- This piece passes the movement of a thin pressure diaphragm to a lever, and limits that movement under overload.
- Datum: the diaphragm's dry face at zero pressure. Its flat centre is 4.8 mm across.
- Guide: a 1.5 mm hole on the axis, from 0.81 to 2.2 mm above the datum.
- Stop: the flat ceiling round that hole, 0.81 mm up and 5 mm across. Travel must end 0.41 mm forward of zero.
- Lever: a 0.8 mm ball rests on top, its lowest point 2.44 mm above the datum at zero. It wanders about 0.12 mm sideways.
- Working travel: -0.173 to +0.323 mm.
- Loads: below 0.2 N from the ball; up to 76 N on the stop.
- Runs dry, and wear shifts the gauge's zero.

Wear at the ball is the main worry, so I turn the stud from 440C, harden it, then grind the stem and top. The top is flat, so the ball can wander without changing the reading.

The stem is 1.46 mm, giving 0.04 mm of play in the guide. The whole stud is 2.44 mm long, to put its top under the ball.

A foot 4 mm across and 0.4 mm thick stands on the diaphragm's flat centre. With the ceiling at 0.81 mm, that thickness sets the 0.41 mm travel. A hollow 3 mm wide and 0.1 mm deep makes the foot stand on its outer ring, so it does not rock on a slight bulge.

Against the stop, the foot bears between 1.5 and 4 mm diameter, about 10.8 mm². Even the full 76 N is only 7 MPa.

CAD program (CadQuery, mm):

```python
"""Stud."""

from math import radians, tan
import cadquery as cq

PLAY = 0.04
LEAD = 0.1
FOOT_D, FOOT_T, HOLLOW_D, HOLLOW_H, GUIDE_D = 4, 0.4, 3, 0.1, 1.5
WIRE_D = 0.8
THROW = 1.6
FEELER_DIP = 16
CRANK_H = 3.3
STUD_L = CRANK_H - THROW * tan(radians(FEELER_DIP)) - WIRE_D / 2

result = (
    cq.Workplane("XY")
    .circle(FOOT_D / 2)
    .extrude(FOOT_T)
    .cut(cq.Workplane("XY").circle(HOLLOW_D / 2).extrude(HOLLOW_H))
    .union(
        cq.Workplane("XY", origin=(0, 0, FOOT_T))
        .circle((GUIDE_D - PLAY) / 2)
        .extrude(STUD_L - FOOT_T)
    )
    .faces(">Z")
    .edges()
    .chamfer(LEAD)
)
```
